This part closes the front of a fuse monitor whose circuit is tied to 690 V mains. The display is read, and three keys are pressed, through it.

- Datum: centre of the display opening, which is 13.5 x 10 mm.
- Key openings, 9.6 mm square, at (18, 5.5), (18, -5.5) and (30, 0).
- The housing's front is flat from x -31 to 45 and y -49 to 27.
- Key caps are 9 mm square, lie 0.1 mm below that face and travel 0.25 mm.
- The live board lies 8.1 mm behind the face.
- Insulation: 8 kV impulse, and 14 mm creepage from the board to a finger.
- Indoor switchboard, 35 °C air, pressed by bare or gloved fingers.
- Quantity: 20,000 a year.

No finger may reach the circuit through a gap round a key, so I leave the sheet unbroken and let the keys work through it. It is clear polyester, 0.25 mm thick, glued to the housing. The 8 kV impulse puts 8 / 0.25 = 32 kV/mm across it, to be confirmed by test.

It still has to give under a finger. A key needs 0.1 + 0.25 = 0.35 mm at the middle of a 9.6 mm opening. Over the 4.8 mm to the edge, that stretches the film by only about (0.35 / 4.8)² / 2 = 0.3%.

The sheet measures 74 x 49 mm. The narrowest glued border, beside the right-hand key, is 9.2 mm. Should the glue leak there, the way from the board to the film's edge is still 8.1 + 9.2 = 17.3 mm, above the 14 mm asked, provided the switch behind that key has no live metal on top. The sides stop about 1 mm short of where the housing's front starts to curve, so no edge is bent and ready to peel.

A plain rectangle is cut on a steel-rule die, a cheap tool for this number.

CAD program (build123d, mm):

```python
"""Front film. The centre of the display opening lies at x -7, y 144, and the housing's face at z 0."""

from build123d import *

DRAFT = 0.5
FILM_T = 0.25
FRONT_FILM = (-37, 37, 120, 169)


def span(x0, x1, y0, y1, mode=Mode.ADD):
    """A rectangle between its edges."""
    with Locations(((x0 + x1) / 2, (y0 + y1) / 2)):
        Rectangle(abs(x1 - x0), abs(y1 - y0), mode=mode)


def prism(outline, z0, z1, mode=Mode.ADD, draft=DRAFT):
    """Extrudes an outline from z0 to z1, narrowing by the draft."""
    with BuildPart() as feature:
        extrude(outline, abs(z1 - z0), taper=draft)
    add((feature.part if z1 > z0 else feature.part.mirror(Plane.XY)).translate((0, 0, z0)), mode=mode)


def pad(x0, x1, y0, y1, z0, z1, mode=Mode.ADD, draft=DRAFT):
    """A rectangular rib or pocket."""
    with BuildSketch() as outline:
        span(x0, x1, y0, y1)
    prism(outline.sketch, z0, z1, mode, draft)


with BuildPart() as film:
    pad(*FRONT_FILM, 0, FILM_T, draft=0)

result = film.part
```
